In the steel frame of a 105 kg wheeled robot, two side rails of 30 mm square tube run fore and aft, 440 mm apart between their inner faces. This member joins them near an axle, its top level with theirs. Centred between the rails, a 3 mm steel plate 208 mm wide lies against its upright side, from 5 mm below the top downward, and carries wheel suspension; braking and bumps put up to 1.5 kN on it, up or down. A drive unit starts 47.5 mm below the rails' top. The place is open to road spray, and 200 are needed a year.

The member has to span 440 mm, carry 1.5 kN near its middle and offer a flat side to the plate. Square tube in S235 does all three and welds directly to the steel around it. Against the road spray, the frame is painted once it is welded.

I take the rails' own 30 × 30 mm section with a 1.5 mm wall. Top and bottom then lie level with the rails, and 17.5 mm stay free above the drive unit. Taken as a central load on free ends, 1.5 kN gives 165 N m. Over a section modulus of about 1.3 cm³ at the drain hole that is 127 MPa, little more than half the yield strength.

Making it takes two square saw cuts and one drilled hole. The 5 mm hole in the middle of the underside is needed because welding closes both ends: it lets hot gas out during welding and water out afterwards.

The part in CadQuery (millimetres):

```python
"""Outer cross tube, along x; z = 0 is its underside, 30 mm below the rails' top."""

import cadquery as cq

TUBE, TUBE_WALL, TUBE_R, VENT_D = 30, 1.5, 3, 5
RAIL_X = 235

CROSS_L = 2 * RAIL_X - TUBE
length = CROSS_L
width = TUBE
height = TUBE

bore = (
    cq.Workplane("XY", origin=(0, 0, TUBE_WALL))
    .box(length, width - 2 * TUBE_WALL, height - 2 * TUBE_WALL, centered=(True, True, False))
    .edges("|X")
    .fillet(TUBE_R - TUBE_WALL)
)
drain = cq.Workplane("XY").circle(VENT_D / 2).extrude(TUBE_WALL)

result = (
    cq.Workplane("XY")
    .box(length, width, height, centered=(True, True, False))
    .edges("|X")
    .fillet(TUBE_R)
    .cut(bore)
    .cut(drain)
)
```
